Please design the blade for our office scissors. Two of the same piece, one turned over, turn on a common pivot with their inner faces touching. We need 1,000,000 a year.

Datum: pivot axis at x = y = 0, inner face at z = 0, tip toward -x, cutting side +y.

- Pivot: 4 mm shank. A 7.6 mm rivet head or an 8 mm disc spring bears on the outer side, 1.70 ±0.02 mm from the inner face. The spring must stay central.
- Finger loop: plastic, z = -4 to 4, from x = 33 to 104. Its inner bar lies at y = 6.6 to 13, or 3.5 to 12 behind x = 80. Its opening spans x = 49 to 98. Cover buried steel by at least 1 mm.
- At the closing stop, each centre line is 0.11° past the common line. The tips must overlap there.

Edge at least 75 mm; tip within 115 mm of the pivot. The hand pushes with 150 N at x = 90. Damp use, and the edge must last 20,000 paper cuts.

The edge has to last and stay free of rust, so I use 420 stainless hardened to about 52 HRC. A million a year pays for a progressive die, working 2 mm strip; the inner face is then ground to leave 1.9 mm.

The tip is 105 mm from the pivot, which gives about 88 mm of slightly convex edge with a 60° wedge. The hole is 4.1 mm, for 0.1 mm of play. Round it, a seat 0.2 mm deep sets the 1.70 mm floor and centres the spring. Its floor is 8.1 mm across, leaving a ring 2 mm wide round the hole.

The shank swings to the cutting side to reach the loop. At its narrowest, about 10.5 mm, it sees 150 x 66 / (1.7 x 10.5² / 6) = about 320 MPa, well below yield. A 0.2 mm step ends the bearing face and fades out at 4°.

The tang has two 3 mm holes for the plastic to fill, and hooks round the loop's end.

Two flat blades would part under the paper and fold it, so each has a set, bent in after the inner face is ground: 0.08° at x = -12, 0.2° at x = -32 and 0.4° at x = -62, all toward the other blade (-z). That brings the free tip 93 x 0.0014 + 73 x 0.0035 + 43 x 0.0070 = about 0.7 mm past the inner face's plane, so that the edges press on each other where they cross. The program draws the blade free; a fitted pair spring each other nearly straight as they shut.

CAD program (CadQuery, mm):

```python
"""Blade."""

import math
import cadquery as cq

STRIP = 2
FACE_STOCK = 0.1           # ground off the inner face
BLADE_T = STRIP - FACE_STOCK
BLADE_L = 105              # pivot to tip
PIVOT_HOLE = 4.1           # punched, with 0.1 of play on the rivet
SEAT_D = PIVOT_HOLE + 2 * STRIP  # floor of the seat for the rivet's head or the spring; a little wider
SEAT_H = 0.2               # its depth
TANG_IN = 2.3              # bare edge of the tang, from the centre line
SHOULDER = 20              # where the shank enters the handle's cheek
BACK = [(-BLADE_L, -2.7, 2), (-91, -5.7, 130), (-62, -8.1, 420), (-21, -8.3, 800), (13, -6.6, 50), (30, TANG_IN, 28)]
TANG = [(75.5, TANG_IN, 1.5), (78, 5.5, 2), (96.5, 6, 8), (101.5, 12, 1.5), (99, 14, 1.5), (95.5, 9.5, 5),
        (45.5, 10.8, 5), (48, 27, 1.5), (38, SHOULDER, 2)]
FRONT = [(34.4, SHOULDER, 1), (24, 7.7, 29), (-15, 7.5, 400), (-62, 5.8, 500), (-BLADE_L, 0.75, 1.5)]
BLANK = BACK + TANG + FRONT
KEY_D, KEYS = 3, [(41.5, 17), (40, 10)]  # holes that the plastic fills
WEDGE = 60                 # angle of the cutting edge
EDGE = [(-BLADE_L - 4, -0.1, 0), (-62, 5.4, 900), (-16.5, 6.9, 2), (-12, 11, 0)]  # runs out at the heel
GRIND = 1.5                # reach of the wheel outside the cutting edge; less than the edge's radius at the heel
RIDE = [(-4, 8.1, 0), (16, 5.4, 45), (29, -1.5, 0)]  # the blades bear on each other ahead of this line
RELIEF, RUN_OUT = 0.2, 4   # depth of the step behind the ride, and the angle at which it fades into the shank
# Bends (x, degrees) toward the other blade, so that the edges press on each other. The blade is drawn free;
# a fitted pair spring each other nearly straight as they shut
SET = [(-12, 0.08), (-32, 0.2), (-62, 0.4)]
FAR = 120                  # past any edge of the blade


def line(corners):
    """The open line through corners (x, y, radius)."""
    points = [cq.Vector(x, y) for x, y, _ in corners]
    path = cq.Workplane("XY")
    for i, (corner, (_, _, radius)) in enumerate(zip(points, corners)):
        start = corner
        if radius:
            back = (points[i - 1] - corner).normalized()
            ahead = (points[(i + 1) % len(points)] - corner).normalized()
            half = back.getAngle(ahead) / 2
            start = corner + back * (radius / math.tan(half))
            middle = corner + (back + ahead).normalized() * (radius / math.sin(half) - radius)
            end = corner + ahead * (radius / math.tan(half))
        path = path.lineTo(start.x, start.y) if i else path.moveTo(start.x, start.y)
        if radius:
            path = path.threePointArc(middle, end)
    return path


def swept(profile, corners):
    """The profile, in (left of the line, up), swept along the line through corners."""
    start, toward = [cq.Vector(x, y) for x, y, _ in corners[:2]]
    along = toward - start
    plane = cq.Plane(origin=start, xDir=cq.Vector(0, 0, 1).cross(along), normal=along)
    return cq.Workplane(plane).polyline(profile).close().sweep(line(corners).wire())


def bow(x):
    """How far the set brings the inner face toward the other blade at x."""
    return sum(max(bend - x, 0) * math.tan(math.radians(angle)) for bend, angle in SET)


# Ground strip with its set, seen from the side
inner = [(x, -bow(x)) for x in [FAR] + [bend for bend, _ in SET] + [-FAR]]
outer = [(x, z + BLADE_T) for x, z in reversed(inner)]
ground = cq.Workplane("XZ", origin=(0, FAR, 0)).polyline(inner + outer).close().extrude(2 * FAR)

# Stamped outline and holes
blade = (
    line(BLANK).close()
    .moveTo(0, 0).circle(PIVOT_HOLE / 2)
    .pushPoints(KEYS).circle(KEY_D / 2)
    .extrude(2 * STRIP)
    .translate((0, 0, -STRIP))
    .intersect(ground)
)

# Bevel: the wheel takes all that lies outside the cutting edge
slope = math.tan(math.radians(WEDGE))
edge = [(x, y - bow(x) / slope, radius) for x, y, radius in EDGE]  # the bevel's line at z = 0, to suit the set
blade = blade.cut(swept([(GRIND, -GRIND * slope), (GRIND, STRIP), (-STRIP / slope, STRIP)], edge))

# Seat round the pivot
blade = blade.cut(
    cq.Workplane(obj=cq.Solid.makeCone(SEAT_D / 2, SEAT_D / 2 + SEAT_H, SEAT_H, cq.Vector(0, 0, BLADE_T - SEAT_H)))
)

# Step that ends the ride and fades into the shank
blade = blade.cut(swept([(0, 0), (RELIEF / math.tan(math.radians(RUN_OUT)), 0), (0, RELIEF)], RIDE))

result = blade
```
